Design the deck that closes a spray drone's hub; 200 a year, and cheap. Datum: hub centre, mm.

- Eight arm forks at 22.5° + 45°k: M3 at radii 141 and 167, 15.3 either side. Each pushes 0.7 kN in the deck's plane. A 20 wide arm tail swings up through the deck from radius 137 outward.
- Leg clamps: M4 at (0, ±174), (0, ±197). In a 2 g landing each pushes 1.4 kN in the deck's plane.
- Battery tray: M3 at (-50, ±82), (95, ±82). Its packs weigh 4.1 kg.
- Mast: three M3 on a 20 circle round (-130, 0), first at 60°. Cable bush, 12, at (-155, 0).
- Sockets 13 x 26 at (±12, 108), M3 18 either side in y; 8.4 x 16 at (-101, 42), M3 at 13.
- Fuse at (0, 153): M4 at x ±28, 11 mm studs at ±15.
- Reached from above: screws at (±82, ±82) and (-166, ±20), terminals at (±7.5, 46), the central 72 x 48 controller, and a 57 filler cap at (176, 0).

The large forces lie in the plate's plane, so a flat sheet will do, and the price points to phenolic laminate rather than carbon. At 3 mm thick, 0.7 kN shared by a fork's four M3 screws presses each hole with about 20 MPa. Their holes are a close 3.2 mm, because they set each arm's direction. A landing is harder on the ears: 1.4 kN on two M4 screws presses each hole with 58 MPa, still well under the 150 MPa or so that such laminate bears edgewise. The packs do press across the sheet, but in that landing with no more than 25 N a post. At 45 mm from a fork's screws that is 1.1 N m, or about 20 MPa of bending in a strip 40 mm wide.

I rout an octagon 344 mm across flats, with a 24 mm wide ear toward each leg clamp. Eight notches, 21.4 mm wide and 38 deep, let the arm tails swing up and leave 3 mm of laminate beside the fork screws. A 140 mm hatch opens over the controller and the main terminals, so they can be reached with the deck in place. A notch of 33 mm radius clears the filler cap and a funnel. The tank and pump screws get 11 mm access holes. Inside corners of the notches and socket openings have a 2 mm radius for the cutter, and one 30 mm hole saves weight.

The model, in FreeCAD:

```python
"""Upper plate."""

import math
import FreeCAD as App
import Part
from FreeCAD import Vector

CLEAR = {2.5: 2.9, 3: 3.4, 4: 4.5, 5: 5.5, 6: 6.6}  # ISO 273 medium
ARMS = 8
ARM_ANGLES = [360 / ARMS * (k + 0.5) for k in range(ARMS)]
SIDE_ANGLES = [-90, 90]
PLATE_T = 3
HUB_FLAT = 172  # from the middle to the edge at an arm
PLATE_CORNER_R = 6
ROUTED_R = 2  # inside corners of the plates
EAR_REACH = 207
UPPER_EAR_W = 24
FORK_HOLE_D = 3.2  # ISO 273 fine: the screws set each arm's bearing
FILLER_NOTCH_R = 33  # room for the cap and a funnel
TAIL_NOTCH_W, TAIL_NOTCH_DEEP = 21.4, 38
HATCH_D = 140  # over the flight controller and the main terminals
ACCESS_D = 11  # over the screws of tank and pump
VENT_D, VENT_RADIUS = 30, 104  # lightening hole: its diameter, and from the middle to its near edge
PIN_RADIUS = 180
FORK_SCREWS = [(x, y) for x in (-39, -13) for y in (-15.3, 15.3)]
LEG_Y = 183
LEG_SCREW_X = (-9, 14)
FILLER_X = 176
HANGERS = [(x, y) for x in (-82, 82) for y in (-82, 82)]
PUMP_X = -166
PUMP_SCREWS = (-20, 20)
PACK_X = 12
TRAY_SCREWS = [(PACK_X + x, y) for x in (-62, 83) for y in (-82, 82)]
GPS_X = -130
FOOT_PCD = 20
BUSH_AT = (-155, 0)
BUSH_HOLE_D = 12
XT60 = (16, 8.4, 16)  # width, thickness, length of a body
QS8 = (26, 13, 18)
FUSE_Y = 153
FUSE_SCREWS = (-28, 28)
FUSE_STUD_PITCH = 30
FUSE_STUD_D = 11
PANEL_EAR = 5
PACK_SOCKETS = [(12, 108), (-12, 108)]  # side by side and head to tail, so that the flight current makes no loop under the compass
SPRAY_SOCKET = (-101, 42)


def polar(radius, angle):
    return radius * math.cos(math.radians(angle)), radius * math.sin(math.radians(angle))


def turn(point, angle):
    """A point of a plane, turned anticlockwise about its origin."""
    c, s = polar(1, angle)
    return point[0] * c - point[1] * s, point[0] * s + point[1] * c


def octagon(flat):
    corner_radius = flat / math.cos(math.pi / ARMS)
    corners = [Vector(*polar(corner_radius, 360 / ARMS * k), 0) for k in range(ARMS)]
    return Part.Face(Part.makePolygon(corners + corners[:1]))


def upright_edges(shape):
    return [e for e in shape.Edges if e.BoundBox.ZLength > PLATE_T / 2]


def round_cutter(d, at):
    return Part.makeCylinder(d / 2, PLATE_T + 2, Vector(at[0], at[1], -1))


def routed_cutter(length, width, at):
    """A rectangle with rounded corners, centred on a point, through the plate."""
    box = Part.makeBox(length, width, PLATE_T + 2, Vector(at[0] - length / 2, at[1] - width / 2, -1))
    return box.makeFillet(ROUTED_R, upright_edges(box))


def fork_holes():
    return [turn((PIN_RADIUS + x, y), angle) for angle in ARM_ANGLES for x, y in FORK_SCREWS]


def ear_holes():
    return [turn((LEG_Y + x, 0), angle) for angle in SIDE_ANGLES for x in LEG_SCREW_X]


def pump_holes():
    return [(PUMP_X, y) for y in PUMP_SCREWS]


def fuse_holes():
    return [(x, FUSE_Y) for x in FUSE_SCREWS]


def panel_holes(at, size):
    return [(at[0], at[1] + way * (size[0] / 2 + PANEL_EAR)) for way in (-1, 1)]


def foot_holes():
    return [polar(FOOT_PCD / 2, 60 + 120 * k) for k in range(3)]


def upper_plate_holes():
    panels = [hole for at in PACK_SOCKETS for hole in panel_holes(at, QS8)] + panel_holes(SPRAY_SOCKET, XT60)
    return {FORK_HOLE_D: fork_holes(), CLEAR[3]: TRAY_SCREWS + panels + [(GPS_X + x, y) for x, y in foot_holes()], CLEAR[4]: ear_holes() + fuse_holes(),
            ACCESS_D: HANGERS + pump_holes(), FUSE_STUD_D + 0.5: [(way * FUSE_STUD_PITCH / 2, FUSE_Y) for way in (-1, 1)]}


plate = octagon(HUB_FLAT).extrude(Vector(0, 0, PLATE_T))
ears = Part.makeBox(UPPER_EAR_W, 2 * EAR_REACH, PLATE_T, Vector(-UPPER_EAR_W / 2, -EAR_REACH, 0))
plate = plate.fuse(ears).removeSplitter()
plate = plate.cut(round_cutter(2 * FILLER_NOTCH_R, (FILLER_X, 0)))
plate = plate.makeFillet(PLATE_CORNER_R, upright_edges(plate))

tail_notch = routed_cutter(2 * TAIL_NOTCH_DEEP, TAIL_NOTCH_W, (HUB_FLAT, 0))
cutters = [tail_notch.rotated(Vector(0, 0, 0), Vector(0, 0, 1), angle) for angle in ARM_ANGLES]
cutters.append(round_cutter(HATCH_D, (0, 0)))
cutters.append(round_cutter(VENT_D, (0, -VENT_RADIUS - VENT_D / 2)))
for places, size in ((PACK_SOCKETS, QS8), ([SPRAY_SOCKET], XT60)):
    cutters += [routed_cutter(size[1] + 0.6, size[0] + 0.6, at) for at in places]
for d, places in upper_plate_holes().items():
    cutters += [round_cutter(d, at) for at in places]
cutters.append(round_cutter(BUSH_HOLE_D, BUSH_AT))

result = plate.cut(cutters)
Part.show(result)
```
